This piece holds a small work disc away from a rotary table so that a cutter can reach behind it. Measure from its lower end, which sits in a flange: a round seat 26 mm across and 4 mm deep, under a well 31 mm across and 5 mm deep. The disc's rear face lies at 65 mm; it is 6 mm thick with a 16 mm bore. A 12 mm stud runs through the middle and clamps everything with 8.3 kN. Torque of 40 N·m passes through two 4 mm pins into the flange, on a 9.5 mm radius, and two more into the disc, on 11.5 mm. Fitters need a way to hold it while they tighten the nut. It gets wet with cutting oil. Yearly number: 25.

The cutter needs a slim neck, while both ends need a broad, true seat. I turn it from round brass bar, which cuts quickly and doesn't rust, and mill the flats.

The lowest 20 mm are a 24 mm hexagon with its corners turned to 25.97 mm. The corners centre it in the 26 mm seat, and 11 mm of the flats stand clear of the flange for a spanner. Above that the neck is 20 mm across. With its 12.2 mm bore it sees about 30 MPa of shear at 40 N·m.

The top is a 30 mm collar, 10 mm thick, wide enough to back the disc beyond the pins. A spigot of 15.97 mm centres the disc. It is 5 mm high in a 6 mm disc, so the nut clamps the disc and not the spigot. The pins press into reamed holes, 6 mm deep below and 7 above. At 40 N·m the lower ones press the brass at about 88 MPa.

CAD program (CadQuery, mm):

```python
"""Spacer."""

from math import cos, radians, sin
import cadquery as cq

POINT = 0.3  # height of a 118 degree drill point, in diameters
LEAD_IN = 0.5
PIN_TIGHT = 3.98


def ring(count, radius, start=0):
    return [(radius * cos(radians(start + 360 * k / count)), radius * sin(radians(start + 360 * k / count))) for k in range(count)]


SPIGOT_FIT = 0.03
SPACER_AF, SPACER_ROOT_D, SPACER_HEX_L, SPACER_D, SPACER_L = 24, 26, 20, 20, 65
SPACER_COLLAR_D, SPACER_COLLAR_T, SPACER_SPIGOT_D, SPACER_SPIGOT_L, SPACER_BORE = 30, 10, 16, 5, 12.2
ROOT_PINS, ROOT_PIN_DEPTH, DISC_PINS, DISC_PIN_DEPTH = ring(2, 9.5), 6, ring(2, 11.5), 7


def about_z(*points):
    """Solid turned about Z from a half section through (diameter, z) points."""
    return cq.Workplane("XZ").polyline([(d / 2, z) for d, z in points]).close().revolve(360, (0, 0), (0, 1))


def reamed(d, depth):
    core, bottom = round(d - 0.2, 1), depth + 1
    return about_z((0, 0), (d + 0.6, 0), (d, -0.3), (d, -depth), (core, -depth), (core, -bottom), (0, -bottom - POINT * core))


c, root, spigot = LEAD_IN, SPACER_ROOT_D - SPIGOT_FIT, SPACER_SPIGOT_D - SPIGOT_FIT
neck, top = SPACER_L - SPACER_COLLAR_T, SPACER_L + SPACER_SPIGOT_L
spacer = about_z((SPACER_BORE, 0), (root - 2 * c, 0), (root, c), (root, SPACER_HEX_L), (SPACER_D, SPACER_HEX_L), (SPACER_D, neck),
                 (SPACER_COLLAR_D - 2 * c, neck), (SPACER_COLLAR_D, neck + c), (SPACER_COLLAR_D, SPACER_L - c), (SPACER_COLLAR_D - 2 * c, SPACER_L),
                 (spigot, SPACER_L), (spigot, top - c), (spigot - 2 * c, top), (SPACER_BORE, top))

root_hole = reamed(PIN_TIGHT, ROOT_PIN_DEPTH).rotate((0, 0, 0), (1, 0, 0), 180)
for x, y in ROOT_PINS:
    spacer = spacer.cut(root_hole.translate((x, y, 0)))

disc_hole = reamed(PIN_TIGHT, DISC_PIN_DEPTH)
for x, y in DISC_PINS:
    spacer = spacer.cut(disc_hole.translate((x, y, SPACER_L)))

around_hex = cq.Workplane("XY").circle(SPACER_ROOT_D).polygon(6, SPACER_AF / cos(radians(30))).extrude(SPACER_HEX_L)
result = spacer.cut(around_hex)
```
